A toy that walks on sunlight carries its solar panel in a cradle on its back. This part holds the panel. It is the most visible piece and should stand out from the coloured plastic body.

Datum: the cradle's floor under the part's middle; x forward, z up, in mm.
- Panel: 47.5 x 15 x 1.5, facing up, with two solder pads 1.2 high under its middle. Its 1 mm leads need room for a loop.
- Cradle: 14.8 wide inside, side walls 1.3 thick and 10.4 high, end walls at x -26.5 and 29; ribs narrow it to 12 from x 25.8 to 27.2.
- Fixing: a 3.05 peg, 5 high, at x 10.5; a 2.2 tapping screw from below at x -10.5, reaching z 4.7.
- Receptacle at x -18.5: its flange, 9 x 7.6 x 1, lies on the floor and must be held down; its tail, 5.8 x 4.5 x 2, stands above.
- Handle uprights leave 20.4 across.
- 100,000 a year, dry, hot sun.

The panel is wider than the cradle, so the carrier has two widths: a round-bottomed trough 14.4 mm wide that lies between the walls, and a flat frame 17.4 mm wide that passes 0.1 mm over them. The frame still clears the handle's uprights by 1.5 mm a side.

The panel drops into a 47.8 x 15.3 mm pocket and lies flush on ledges, where it is glued. The hollow trough below, with 1.8 mm walls, takes the leads' loop.

Two 5.8 mm bosses stand on the floor, one bored for the peg and one for the screw's thread. A collar grips the receptacle's tail, and a flat beside it presses the flange down.

It is moulded in ABS, which takes bright plating well, and that sets it off from the body. The peg's hole and the collar allow for 0.01 mm of plating a side. A small nub ends the trough at the rear.

The model, in build123d:

```python
"""Panel carrier. A silvered trough along x that lies in the cradle and frames the solar panel.

The origin is on the trough's axis, 7.4 above the cradle's floor, which is the top of the tray's deck.
DECK_UNDER, DECK_TOP, CRADLE_TOP, CONNECTOR_X, CARRIER_X and CARRIER_Z are places in the whole toy, from the middle of its cross shaft.
"""

from math import radians, tan
from build123d import *

PLAY = 0.2
HAND_GRIP = 0.03
END_PLAY = 0.1
LEAD = 0.3
EDGE_R = 0.4  # on edges that a hand meets
DRAFT = 1
FINE_DRAFT = 0.6
CASE_HALF_H = 11.4
SCREW_PILOT = 1.75
DECK_UNDER, DECK_T = CASE_HALF_H, 1.8
DECK_TOP = DECK_UNDER + DECK_T
CRADLE_HALF = 7.4
CRADLE_WALL = 1.3
CRADLE_TOP = 23.6
SOCKET_D = 5.8
CONNECTOR_X = -24
RECEPTACLE_FLANGE = (9, 7.6, 1)
RECEPTACLE_TAIL = (5.8, 4.5, 2)
CARRIER_X, CARRIER_L, CARRIER_D, CARRIER_TOP, CARRIER_NUB = -5.5, 50, 14.4, 5.6, (5, 1.1)
CARRIER_Z = DECK_TOP + CARRIER_D / 2 + 0.2
FRAME_W, FRAME_UNDER = 2 * (CRADLE_HALF + CRADLE_WALL), CRADLE_TOP + END_PLAY - CARRIER_Z
CARRIER_WALL, CARRIER_PEG_X, CARRIER_PEG_D, CARRIER_PEG_L, PLATING = 1.8, 10.5, 3, 5, 0.01
PANEL = (47.5, 15, 1.5)
PANEL_LEDGE = 0.8


def turned(*profile):
    """A round body from its (radius, z) outline."""
    with BuildPart() as body:
        with BuildSketch(Plane.XZ):
            Polygon(*profile, align=None)
        revolve(axis=Axis.Z)
    return body.part


def slope(depth, draft=FINE_DRAFT):
    return abs(depth) * tan(radians(draft))


def cored_hole(d, depth, lead=LEAD):
    """The room of a hole that one drafted pin forms from z = 0, where it is d across."""
    return turned((0, 0), (d / 2 + lead, 0), (d / 2, lead), (d / 2 - slope(depth), depth), (0, depth))


def boss(d, root, tip, draft=DRAFT):
    """A drafted boss, d across at its root."""
    return turned((0, root), (d / 2, root), (d / 2 - slope(tip - root, draft), tip), (0, tip))


def carrier_sockets():
    return [Pos(x, 0, DECK_TOP - CARRIER_Z) for x in (CARRIER_PEG_X, -CARRIER_PEG_X)]


def round_bottomed(d, x0, x1, top=FRAME_UNDER):
    """A body along x from this height down, whose bottom is d round about the x axis; drafted toward it."""
    with BuildPart() as body:
        with BuildSketch(Plane.YZ):
            with BuildLine():
                side = d / 2 + slope(top, DRAFT)
                ThreePointArc((-d / 2, 0), (0, -d / 2), (d / 2, 0))
                Polyline((d / 2, 0), (side, top), (-side, top), (-d / 2, 0))
            make_face()
        extrude(amount=CARRIER_L, both=True)
        with BuildSketch(Plane.XY.offset(top)):
            with Locations(((x0 + x1) / 2, 0)):
                Rectangle(x1 - x0, 2 * d)
        extrude(amount=-top - d, taper=DRAFT, mode=Mode.INTERSECT)
    return body.part


end, room, ledge = CARRIER_L / 2, PANEL[0] / 2 - PANEL_LEDGE, CARRIER_TOP - PANEL[2]
socket, flat = CONNECTOR_X - CARRIER_X, DECK_TOP + RECEPTACLE_FLANGE[2] - CARRIER_Z
with BuildPart() as carrier:
    add(round_bottomed(CARRIER_D, -end, end))
    add(round_bottomed(CARRIER_NUB[0], -end - CARRIER_NUB[1], 0))
    with BuildSketch(Plane.XY.offset(FRAME_UNDER)):
        Rectangle(CARRIER_L, FRAME_W)
    extrude(amount=CARRIER_TOP - FRAME_UNDER, taper=DRAFT)
    fillet(carrier.faces().sort_by(Axis.Z)[-1].edges(), EDGE_R)
    add(round_bottomed(CARRIER_D - 2 * CARRIER_WALL, -room, room, CARRIER_TOP), mode=Mode.SUBTRACT)
    # Bosses for the tray's peg and the screw
    for place, hole in zip(carrier_sockets(), (CARRIER_PEG_D + 2 * PLATING, SCREW_PILOT + 0.05)):
        with Locations(place):
            add(boss(SOCKET_D, 0, CARRIER_PEG_L))
            add(cored_hole(hole, CARRIER_PEG_L), mode=Mode.SUBTRACT)
    with Locations((0, 0, ledge)):
        Box(PANEL[0] + 0.3, PANEL[1] + 0.3, PANEL[2], align=(Align.CENTER, Align.CENTER, Align.MIN), mode=Mode.SUBTRACT)
    # The receptacle's tail is pressed into a collar, up to a flat that then holds its flange down on the deck
    with Locations((socket, 0, flat)):
        Box(RECEPTACLE_TAIL[0] + 2 * CARRIER_WALL, RECEPTACLE_TAIL[1] + CARRIER_WALL, RECEPTACLE_TAIL[2], align=(Align.CENTER, Align.CENTER, Align.MIN))
        Box(RECEPTACLE_FLANGE[0] + 2 * PLAY, CARRIER_D, CARRIER_D, align=(Align.CENTER, Align.CENTER, Align.MAX), mode=Mode.SUBTRACT)
        Box(*[size - HAND_GRIP + 2 * PLATING for size in RECEPTACLE_TAIL[:2]], CARRIER_D, mode=Mode.SUBTRACT)

result = carrier.part
```
